Brigades exchange the water cannon on this robot, and it bolts to this flange at the top of the feed pipe. Heights are from the pipe's end, positive upward.
- Pipe below: 304 stainless, 73.0 mm outside, 3 mm wall, carrying water at 10 bar.
- Cannon side: DN65 PN16, 185 mm across, four M16 on a 145 mm circle at 45° to the hull's axis, full-face gasket with a 70 mm hole.
- Two upright 304 support plates, 7.94 mm thick and 88 wide, inner faces 70 mm each side of the axis, tops at −3 mm. They join the flange's underside.
- Recoil of 1,800 N acts horizontally at 197.5 mm.
- With the robot's cover on, fitters reach the joint only from above.
- 200 a year.

Since nobody can hold a nut underneath, the four M16 holes are tapped through for studs, and the cannon is tightened from above. A 16 mm thickness gives the thread one full diameter of engagement.

The top face comes 13 mm above the pipe's end, so recoil tips the joint with 1,800 × 0.1845 = 332 N·m. The worst case is recoil along a diagonal pair of studs, which adds 332 / 0.145 = 2.3 kN to one of them. Water at 10 bar on the gasket's 70 mm hole adds about 1.0 kN. Together they make 3.3 kN, or 21 MPa in an M16 stud.

The pipe enters a socket 73.3 mm wide and 3 mm deep in the underside, which centres it for welding. Above the socket the bore is 67 mm, in line with the pipe's own, so no step disturbs the flow.

304 stainless matches the pipe and support plates for welding and stands up to dirty water. The disc is turned, then drilled and tapped.

CAD program (OpenSCAD, mm):

```openscad
// Riser flange. z = 0 is its underside, 3 mm below the pipe's end; z points up.

$fn = 192;
eps = 0.01;

SOCKET_D = 73.3;
SOCKET_L = 3;
BORE_D = 67;
FLANGE_D = 185;
FLANGE_BOLT_R = 72.5;
RISER_T = 16;
RISER_FLANGE = [
    [SOCKET_D, 0],
    [FLANGE_D, 0, 1],
    [FLANGE_D, RISER_T, 1],
    [BORE_D, RISER_T, 0.5],
    [BORE_D, SOCKET_L],
    [SOCKET_D, SOCKET_L]
];

// A turned piece's corners as points [radius, z], each chamfer as two.
function chamfered(corners) =
    let (n = len(corners), points = [for (c = corners) [c[0] / 2, c[1]]])
    [
        for (k = [0 : n - 1])
            let (
                corner = corners[k],
                point = points[k],
                near = [points[(k + n - 1) % n], points[(k + 1) % n]]
            )
            each len(corner) > 2
                ? [for (other = near) point + (other - point) / norm(other - point) * corner[2]]
                : [point]
    ];

module flange() {
    difference() {
        rotate_extrude()
            polygon(chamfered(RISER_FLANGE));
        for (k = [0 : 3])
            rotate([0, 0, 45 + 90 * k])
                translate([FLANGE_BOLT_R, 0, -eps])
                    cylinder(r = 8, h = RISER_T + 2 * eps);
    }
}

flange();
```
